Across the foot of a painted bedside cabinet 500 mm wide runs a plinth that also carries the front of the cabinet on two bought feet. Each foot is 16 mm in diameter, is held by a screw that enters 17 mm, takes up to 600 N for a moment, and should stand as far forward as it can, because open drawers tend to tip the cabinet. Behind the plinth are two posts, each 30 mm wide at the case's outer edges, and a rail with screws standing 13 mm forward, 30 mm up and 110 mm either side of the middle; the cabinet's floor board ends 55 mm up and its edge should be hidden, side lengths meet at both corners, and 2,000 are needed a year.

I use pine, 55 mm high to hide the floor board's edge and 17 mm thick, which just covers a 16 mm foot. The feet sit 8.5 mm ahead of the case and 220 mm either side of the middle, at the inner edges of the posts, so the load has a short way to go. Their pilot holes are 22 mm deep.

The weight comes in through the glue on the posts. 600 N over roughly 27 x 55 mm is 0.4 MPa, which is little for wood glue. Under a foot the same load is 3 MPa across the grain. That is high for pine, but it lasts only while someone leans on a drawer.

The full thickness runs up to 43 mm. Above that the front rounds over and steps back at 48 mm to an 8 mm nose, with small stock radii. The ends are mitred, and two 14 mm pilots in the back take the rail's screws and leave 3 mm of wood in front.

The part in FreeCAD (millimetres):

```python
"""Front plinth."""

import FreeCAD as App
import Part
from FreeCAD import Vector

WIDTH = 500
STILE_T = 30
BOARD_T = 15
PLINTH = dict(h=55, out=17, nose_out=8, nose_h=7, nose_r=3, cove_r=3, lip_r=5)
PILOT_D = 2.5
LONG_PILOT_L, DEEP_PILOT_L = 14, 22
RAIL_PLACES = (-110, 110)
SCREW_DOWN = 10
INNER_W = WIDTH - 2 * STILE_T
BOTTOM_Z = PLINTH["h"] - BOARD_T
PLINTH["screw_z"] = BOTTOM_Z - SCREW_DOWN
FRONT_GLIDES = [(s * INNER_W / 2, -PLINTH["out"] / 2) for s in (-1, 1)]  # under the plinth, against tipping


def prism(points, direction):
    """Closed polygon through the points, extruded along direction."""
    return Part.Face(Part.makePolygon(points + points[:1])).extrude(direction)


def mitre(length, m):
    """Plan of a moulding that stands out toward -y, cut at 45 degrees through the case's corners."""
    d = 2 * m["out"]
    plan = [
        (-length / 2 - d, -d),
        (length / 2 + d, -d),
        (length / 2 - d, d),
        (-length / 2 + d, d),
    ]
    return prism([Vector(x, y, -2 * m["h"]) for x, y in plan], Vector(0, 0, 4 * m["h"]))


def make_moulding(m, length):
    """Moulding standing on its wide edge, mitred at both ends."""
    step = m["h"] - m["nose_h"]
    nose, cove, lip = (-m["nose_out"], m["h"]), (-m["nose_out"], step), (-m["out"], step)
    profile = [(0, 0), (0, m["h"]), nose, cove, lip, (-m["out"], 0)]
    moulding = prism([Vector(-length, y, z) for y, z in profile], Vector(2 * length, 0, 0))
    for corner, r in ((nose, m["nose_r"]), (cove, m["cove_r"]), (lip, m["lip_r"])):
        middle = Vector(0, *corner)
        edge = min(moulding.Edges, key=lambda e: e.CenterOfMass.distanceToPoint(middle))
        moulding = moulding.makeFillet(r, [edge])
    pilots = [
        Part.makeCylinder(PILOT_D / 2, LONG_PILOT_L, Vector(x, 0, m["screw_z"]), Vector(0, -1, 0))
        for x in RAIL_PLACES
    ]
    return moulding.common(mitre(length, m)).cut(pilots)


plinth = make_moulding(PLINTH, WIDTH).cut([
    Part.makeCylinder(PILOT_D / 2, DEEP_PILOT_L, Vector(x, y, 0))
    for x, y in FRONT_GLIDES
])

result = plinth
Part.show(result)
```
